Needed: 100,000 covers a year for the greased gears that drive a robot vacuum's brush roller. Heights are above the roller's axis, which is 19 above the floor; z is outboard from the inboard face of a motor plate 1.8 thick. All in mm.

- Output gear on the roller's axis: 23.8 across, outer face at z 6.5. The owner pushes the roller against it by hand.
- Idler at height 17.2: 32.1 across, outer face at z 10.2. Its 2 mm pin ends at z 11.4 and needs support there.
- Motor pinion at height 36.7: 9.1 across, ending at z 10. The heads of the motor's two screws, 5 across and 2 high, stand on the plate 8 to each side of it.
- The plate has holes for 2.2 screws at height 17.2, 21.2 to each side, and at height 36.7, 17.3 to each side. Lips on it fit a chamber of radius 16.6 round the idler and one of radius 11 round the pinion.
- The wall of the wheel well is at z 12.35.
- Keep 5 clear of the floor.

Depth is short: the idler ends at 10.2 mm and the well's wall begins at 12.35 mm. The case ends at 12 mm, with an end wall of 1.4 mm. That leaves 0.35 mm to the well, and 0.5 mm of wall over the pin's bore. An end wall of 1.7 mm would leave only 0.05 mm to the well, less than the mouldings vary, and the case could jam there. Three joined round chambers follow the gears, with walls of 1.6 mm, or 1.3 mm round the output gear. PA6-GF30 keeps such thin walls stiff and holds the pin's outer end, in a bore of 2.04 mm with a lead-in. Past the lead-in less than 0.6 mm of the pin is held, which is a weak spot.

A post 3.6 mm across stands 0.25 mm off the output gear. The push when the roller is fitted first loads the bearing's press fit; if that slips, the post stops the gear after 0.25 mm and keeps the bearing in its seat.

Four ears, 1.8 mm thick, take the screws. The lower end hangs 5.4 mm above the floor.

The output gear's chamber is 24.6 mm across at its mouth, and draft narrows it to 24.5 mm at the gear's outer face, which leaves over 0.3 mm all round. A mouth of 24 mm, with the full 1.6 mm wall, would leave under 0.05 mm. That is too little: the upper screws, 26.1 mm from the pin, have 0.1 mm of play in their holes, which lets the case swing about the pin by 0.1 × 17.2 / 26.1 = 0.07 mm at the gear, so the two could rub. The gear's run-out still has to be checked on the first mouldings.

The part in FreeCAD (millimetres):

```python
"""Drive case. The roller's axis is at the origin, x is up, and z is outboard from the motor plate's inboard face."""

import math
import FreeCAD as App
import Part
from FreeCAD import Vector

DRAFT = 0.6  # degrees
SMALL_CLEAR = 2.4
SIDES = (1, -1)  # left, right
GEAR_PIN = 2
ROLLER_STAGES = [(0.6, 13, 52), (0.8, 15, 28)]  # 7.5 to 1
DRIVE_SHAFTS = [0, ROLLER_STAGES[1][0] * sum(ROLLER_STAGES[1][1:]) / 2, sum(m * (a + b) / 2 for m, a, b in ROLLER_STAGES)]  # above the roller's axis
DRIVE_ROOMS, DRIVE_DEPTH, DRIVE_PLATE = [12, 16.6, 11], 12, 1.8
DRIVE_SCREWS = [(DRIVE_SHAFTS[k], s * y) for k, y in ((1, 21.2), (2, 17.3)) for s in SIDES]


def rod(start, end, d, draft=0.0):
    """A round pin or hole of diameter d at its start."""
    way = Vector(*end) - Vector(*start)
    if not draft:
        return Part.makeCylinder(d / 2, way.Length, Vector(*start), way)
    return Part.makeCone(d / 2, d / 2 - way.Length * math.tan(math.radians(draft)), way.Length, Vector(*start), way)


def post(at, d, z0, z1, draft=DRAFT):
    return rod((*at, z0), (*at, z1), d, draft)


def bore(at, d, z0, z1):
    return post(at, d, z0, z1, 0)


def lead_in(at, d, z, way, size=0.3):
    """A chamfer at the mouth of a hole that runs up (1) or down (-1) from z."""
    return post(at, d + 2 * size, z, z + way * (size + 0.1), 45)


DRIVE_GEARS = dict(roller=(2.3, 6.5), small=(2.05, 6.9), large=(6.9, 10.2), pinion=(5.5, 10))
DRIVE_PIN_Z = (-2.6, 11.4)


def drive_lobes(z0, z1, grow, draft):
    return [post((x, 0), 2 * (r + grow), z0, z1, draft) for x, r in zip(DRIVE_SHAFTS, DRIVE_ROOMS)]


def drive_ears(z0, z1):
    ears = []
    for x, y in DRIVE_SCREWS:
        ears.append(bore((x, y), 5.6, z0, z1))
        ears.append(Part.makeBox(5.6, abs(y) / 2, z1 - z0, Vector(x - 5.6 / 2, min(y, y / 2), z0)))
    return ears


def make_drive_case():
    shapes = drive_lobes(DRIVE_PLATE, DRIVE_DEPTH, 1.6, DRAFT) + drive_ears(DRIVE_PLATE, 2 * DRIVE_PLATE)
    case = shapes[0].multiFuse(shapes[1:]).removeSplitter()
    for room in drive_lobes(DRIVE_PLATE, DRIVE_DEPTH - 1.4, 0, DRAFT):
        case = case.cut(room)
    case = case.cut(post((0, 0), 24.6, DRIVE_PLATE, DRIVE_DEPTH - 1.4))  # wider round the output gear, since the screws' play lets the case swing
    case = case.removeSplitter()
    case = case.fuse(post((-1.8, 0), 3.6, DRIVE_DEPTH - 1, DRIVE_GEARS["roller"][1] + 0.25)).removeSplitter()  # stops the output gear if the push when the roller is fitted makes the bearing slip
    case = case.cut(lead_in((DRIVE_SHAFTS[1], 0), GEAR_PIN, DRIVE_DEPTH - 1.4, 1))
    for hole in [bore((DRIVE_SHAFTS[1], 0), GEAR_PIN + 0.04, 0, DRIVE_PIN_Z[1] + 0.1), *[bore(at, SMALL_CLEAR, 0, 5) for at in DRIVE_SCREWS]]:
        case = case.cut(hole)
    return case.removeSplitter()


result = make_drive_case()
Part.show(result)
```
